- This piece joins four branch conductors to one trunk conductor inside a moulded solar junction.
- Datum: x = 0 on the trunk's axis.
- Four 4 mm² conductors arrive from one side at x = ±5.15 and ±15.45, each with 7.5 A. Pressed flat, each is 2.9 mm wide.
- One 6 mm² conductor leaves on the other side at x = 0 with 30 A. Pressed flat, it is 4.3 mm wide.
- The branch jackets' ends and the trunk jacket's end face each other, 8 mm apart.
- Plastic is injected round the joint afterwards. The piece must be held in place against its flow.
- Room inside the plastic: 38 mm along x.
- Sealed in for life, at -40 to +85 °C outside.
- 200,000 a year.

Five conductors in one plane suit a flat bar, with every weld on the same face. It is stamped from 1 mm copper, tumbled to take off the burrs, and tinned.

The bar is 35 mm long, so the outer welds end 0.6 mm inside its ends. It is 6 mm deep, which leaves 1 mm to the jackets on each side.

The trunk leaves at the middle, so each half carries only 15 A: 2.5 A/mm² through 6 mm². Fed from one end, the same section would carry the full 30 A.

Two 2 mm holes take the mould's locating pins. They sit at x = ±10.3, midway between two branch welds. Only 7.5 A passes there, so the 4 mm² left beside a hole is ample.

CAD program (CadQuery, mm):

```python
"""Splice bar. y = 0 is the junction's face where the branches enter, z = 0 the plane of the cables' axes; the welds go on the upper face."""

import cadquery as cq

BRANCH_PITCH = 10.3
BAR_L, BAR_Y, BAR_Z = 35, (9.5, 15.5), (-1.2, -0.2)  # the splice bar
BAR_HOLE_D, BAR_HOLES = 2, [(side * BRANCH_PITCH, sum(BAR_Y) / 2) for side in (1, -1)]  # for the mould's locating pins

result = (
    cq.Workplane("XY", origin=(0, 0, BAR_Z[0]))
    .center(0, sum(BAR_Y) / 2)
    .rect(BAR_L, BAR_Y[1] - BAR_Y[0])
    .extrude(BAR_Z[1] - BAR_Z[0])
    .edges("|Z")
    .fillet(0.5)
    .cut(
        cq.Workplane("XY", origin=(0, 0, BAR_Z[0]))
        .pushPoints(BAR_HOLES)
        .circle(BAR_HOLE_D / 2)
        .extrude(BAR_Z[1] - BAR_Z[0])
    )
)
```
